When a toothed belt goes slack it can climb out of its pulley, and this piece must stand close over its back to stop that, without touching it in normal running at 1 m/s. Measured from the pulley's axis, the back of the 20 mm wide polyurethane belt passes 34.6 mm above, its teeth are 2.1 mm deep, and an upright post has its face 51 mm behind, from which two M3 screws project 12 mm forward at 40.5 mm above the axis and 4 mm either side of the belt's middle. The belt may push up with 50 N over the axis; sixty are needed each year.

A slack belt will rub on this piece, so I choose acetal, which slides on polyurethane without cutting it. The shape is a plain bar milled from stock; a mould would never pay at sixty a year.

Its underside stands 35.0 mm above the pulley's axis, 0.4 mm clear of the belt. At 54 mm long it ends 3 mm past the axis, so it covers the top of the pulley.

The section, 16 mm wide and 11 mm high, is set by bending. With 50 N at 51 mm from the post, the bar gives 50 × 51³ / (3 × 2,800 × 1,775) = 0.44 mm. With the gap, the belt lifts about 0.8 mm of its 2.1 mm teeth. Stress at the root is 8 MPa.

Two M3 threads, 13 mm deep in the end face, take the screws' full 12 mm, as the plastic needs a long thread.

CAD program (build123d, mm):

```python
"""Belt guard. Origin in the middle of the end face on the post, 51 behind the pulley's axis and 40.5 above it; +y runs forward over the pulley, +z up."""

from build123d import *

PITCH = {2: 0.4, 2.5: 0.45, 3: 0.5, 4: 0.7, 5: 0.8, 6: 1.0}
GUARD_W, GUARD_H, GUARD_L = 16, 11, 54  # 0.4 over the back of the belt, whose teeth are 2.1 deep
GUARD_SCREW_X, GUARD_THREAD = 4, 13
DOWN = (Align.CENTER, Align.CENTER, Align.MAX)


def tap_drill_depth(size, thread):
    return thread + 3 * PITCH[size]


def tapped_holes(plane, points, size, thread):
    """Blind threads that go down from a plane, each with its tap drill's hole beyond."""
    with Locations(plane), Locations(*points):
        Cylinder(size / 2, thread, align=DOWN, mode=Mode.SUBTRACT)
        Cylinder((size - PITCH[size]) / 2, tap_drill_depth(size, thread), align=DOWN, mode=Mode.SUBTRACT)


with BuildPart() as guard:
    Box(GUARD_W, GUARD_L, GUARD_H, align=(Align.CENTER, Align.MIN, Align.CENTER))
    tapped_holes(Plane.XZ, [(k * GUARD_SCREW_X, 0) for k in (-1, 1)], 3, GUARD_THREAD)

result = guard.part
```
